- Lower flange of the front cross girder in a 100 t carrier; 10 a year. Datum: its centre, X across the vehicle.
- The body's side walls join it at X ±1,474. Girder webs stand on it at Y ±260.
- Swivel axes at X ±745, each passing 277 kN down into a ring seat beneath (Ø500, bore 384). A Ø200 cylinder barrel hangs through on each axis.
- Four Ø10 leads pass 165 mm to either side of each axis in X; their clamps take M5 screws 42 mm either way in Y.
- Stop posts, Ø90, stand underneath, 259 mm toward +X and 278 either way in Y from each axis. Each is struck with 102 kN.
- Guide sleeves, Ø150, at X ±1,260, may shift 6 mm at assembly; four M20 on Ø220.
- Encoders, Ø58, at X ±380; M8 screws at Y ±64.

This flange is mostly a pattern of holes in a flat plate, so it is laser cut from 25 mm S355, then drilled and tapped. At 25 mm an M20 thread gets 1.25 diameters of depth, so sleeves and clamps screw straight into it without nuts inside the closed girder.

The stop posts set the width. Their outer edges reach 323 mm from the centre line, and 680 mm overall leaves 17 mm beyond them for the weld. The length, 2,948 mm, fills the space between the side walls.

The cylinder openings are Ø240, 20 mm clear of the barrel all round. The lead slots, 26 x 66 mm, start 32 mm outside them. The sleeve holes are Ø162, so a sleeve can move its 6 mm either way before it is tightened. Encoders pass through Ø64.

The model, in FreeCAD:

```python
"""Girder bottom."""

import math

import FreeCAD as App
import Part
from FreeCAD import Vector

UNIT_X = 745
HALF_W = 1480
SKIN_T = 6
INNER_W = HALF_W - SKIN_T
GIRDER_T = 25
GIRDER_W = 680
UNITS_X = [(UNIT_X, 0), (-UNIT_X, 0)]
GUIDE_X = 1260
SLEEVE_D = 150
SLEEVE_FLOAT = 6
BARREL_D = 200
MODULE = 5
SLEW_TEETH = 128
PINION_TEETH = 18
ENCODER_X = UNIT_X - MODULE * (SLEW_TEETH + PINION_TEETH) / 2  # inboard of its unit
ENCODER_PLATE_SCREWS = [(0, -64), (0, 64)]
COIL_OUT = 165
CORE_SLOT = (66, 26)
CLAMP_SCREWS = [(-42, 0), (42, 0)]


def circle(d, n, start=0):
    """n places on a bolt circle."""
    return [(d / 2 * math.cos(math.radians(start + 360 * k / n)), d / 2 * math.sin(math.radians(start + 360 * k / n))) for k in range(n)]


def around(centres, pattern):
    """A pattern of places, repeated at each centre."""
    return [(x + u, y + v) for x, y in centres for u, v in pattern]


SLEEVE_SCREWS = circle(220, 4, 45)
GUIDES, ENCODERS = ([(x, 0), (-x, 0)] for x in (GUIDE_X, ENCODER_X))
GIRDER_SLOTS = around(UNITS_X, circle(2 * COIL_OUT, 2))


def hole(d, z0, z1, at):
    return [Part.makeCylinder(d / 2, z1 - z0, Vector(x, y, z0)) for x, y in at]


def block(w, h, z0, z1, x=0, y=0):
    return Part.makeBox(w, h, z1 - z0, Vector(x - w / 2, y - h / 2, z0))


def window(w, h, z0, z1, at, r):
    tools = []
    for x, y in at:
        box = block(w, h, z0, z1, x, y)
        corners = [e for e in box.Edges if abs(e.Vertexes[0].Z - e.Vertexes[1].Z) > 1]
        tools.append(box.makeFillet(r, corners))
    return tools


def girder_bottom(length):
    plate = block(length, GIRDER_W, 0, GIRDER_T)
    cuts = hole(BARREL_D + 40, 0, GIRDER_T, UNITS_X)
    cuts += window(*CORE_SLOT[::-1], 0, GIRDER_T, GIRDER_SLOTS, 6)
    cuts += hole(SLEEVE_D + 2 * SLEEVE_FLOAT, 0, GIRDER_T, GUIDES)
    cuts += hole(64, 0, GIRDER_T, ENCODERS)
    cuts += hole(20, 0, GIRDER_T, around(GUIDES, SLEEVE_SCREWS))  # M20
    cuts += hole(8, 0, GIRDER_T, around(ENCODERS, ENCODER_PLATE_SCREWS))  # M8
    cuts += hole(5, 0, GIRDER_T, around(GIRDER_SLOTS, [(y, x) for x, y in CLAMP_SCREWS]))  # M5
    return plate.cut(cuts)


result = girder_bottom(2 * INNER_W)
Part.show(result)
```
